At the end of each leg of a walking robot a rubber sole needs a rigid core, which must be light because it swings with the foot. Counted down from the shin's end face, the floor is at 64 mm. The shin is a tube of 34 mm bore with a flange 65 mm across and 8 mm thick, which has four holes for M4 screws on R26.5. The sole is a round rubber sleeve, closed below by a hollow half ball of 42.1 mm diameter centred at 37 mm, and is glued on; its upper edge lies at 18 mm. A landing presses with 540 N, and since rubber grips well, as much may act sideways at the floor. Four cores a year.

The shape is round throughout, so I turn it from 6061 bar and work it from both ends. A spigot of 33.96 mm centres it in the shin. A collar, 60 mm across and 12 mm thick, holds the four M4 threads, and four pockets between them, 10 mm deep, take out what the screws do not need.

Below follow a 36 mm neck and the 42 mm ball end for the sole, which leaves 6 mm of rubber under the ball.

The neck and the shoulder under it decide the strength. A sideways 540 N acts 49 mm below its middle, which is 26 N m; with a 30 mm bore that gives about 11 MPa. So the core can be hollow. The bore runs down into the ball, and inside the sleeve it widens to 37 mm, where the thinnest wall is about 2 mm. Between neck and hollow this leaves a shoulder 3 mm thick, through which the load steps outward by 3.25 mm, from the middle of the neck's wall to that of the wall below. The sideways force gives 24 N m there, or 28 N per millimetre round the neck, and the landing's own 540 N adds 5. That bends the shoulder with about 72 MPa at most; 6061-T6 yields at about 240 MPa, so it holds. Eleven millimetres of solid metal remain over the floor contact.

The part in CadQuery (millimetres):

```python
"""Foot core. The origin is on the knee axis, 276 mm above the shin's end face; z points up."""

import math
import cadquery as cq

PLAY = 0.04  # off the shaft in a small pilot
LEAD = 0.4  # lead-in chamfer
TUBE_BORE = 34
FOOT_Z = -276
FOOT_SCREW_R = 26.5
COLLAR_D, COLLAR_T, FOOT_NECK_D, FOOT_NECK = 60, 12, 36, 6
COLLAR_POCKETS, COLLAR_POCKET_DEEP = (23.5, 8.4, 44, range(45, 360, 90)), 10  # the collar is pocketed between its screws, from the face that meets the shin
BALL_D = 42
BALL_Z = -313


def polar(r, angle):
    return r * math.cos(math.radians(angle)), r * math.sin(math.radians(angle))


def arc_slots(plane, r, width, span, angles):
    """Curved slots that lighten a rim between its screws."""
    inner, outer = r - width / 2, r + width / 2
    slots = plane
    for angle in angles:
        start, end = angle - span / 2, angle + span / 2
        cap = math.atan2(width / 2, r)
        cap_r, cap_angle = math.hypot(r, width / 2), math.degrees(cap)
        slots = (
            slots.moveTo(*polar(inner, start))
            .threePointArc(polar(inner, angle), polar(inner, end))
            .threePointArc(polar(cap_r, end + cap_angle), polar(outer, end))
            .threePointArc(polar(outer, angle), polar(outer, start))
            .threePointArc(polar(cap_r, start - cap_angle), polar(inner, start))
            .close()
        )
    return slots


SHIN_SPIGOT_R = (TUBE_BORE - PLAY) / 2
COLLAR_END = FOOT_Z - COLLAR_T
SLEEVE_TOP = COLLAR_END - FOOT_NECK
FOOT_BORE, FOOT_BORE_END, FOOT_HOLLOW_D, FOOT_HOLLOW_Z = 30, -323, 37, (-297, -317)  # the hollow widens under the neck
FOOT_CORE = [
    (BALL_D / 2, SLEEVE_TOP),
    (FOOT_NECK_D / 2, SLEEVE_TOP),
    (FOOT_NECK_D / 2, COLLAR_END),
    (COLLAR_D / 2, COLLAR_END),
    (COLLAR_D / 2, FOOT_Z),
    (SHIN_SPIGOT_R, FOOT_Z),
    (SHIN_SPIGOT_R, FOOT_Z + 2 - LEAD),
    (SHIN_SPIGOT_R - LEAD, FOOT_Z + 2),
    (FOOT_BORE / 2, FOOT_Z + 2),
    (FOOT_BORE / 2, FOOT_HOLLOW_Z[0]),
    (FOOT_HOLLOW_D / 2, FOOT_HOLLOW_Z[0]),
    (FOOT_HOLLOW_D / 2, FOOT_HOLLOW_Z[1]),
    (FOOT_BORE / 2, FOOT_HOLLOW_Z[1]),
    (FOOT_BORE / 2, FOOT_BORE_END),
    (0, FOOT_BORE_END),
]

ball_x, ball_z = polar(BALL_D / 2, -45)
core = (
    cq.Workplane("XZ")
    .moveTo(0, BALL_Z - BALL_D / 2)
    .threePointArc((ball_x, BALL_Z + ball_z), (BALL_D / 2, BALL_Z))
    .polyline(FOOT_CORE, includeCurrent=True)
    .close()
    .revolve(360, (0, 0), (0, 1))
)

collar_face = cq.Workplane("XY", origin=(0, 0, FOOT_Z))
pockets = arc_slots(collar_face, *COLLAR_POCKETS).extrude(-COLLAR_POCKET_DEEP)
screws = (
    cq.Workplane("XY", origin=(0, 0, FOOT_Z))
    .polarArray(FOOT_SCREW_R, 0, 360, 4)
    .circle(4 / 2)
    .extrude(-COLLAR_T)
)

result = core.cut(pockets).cut(screws)
```
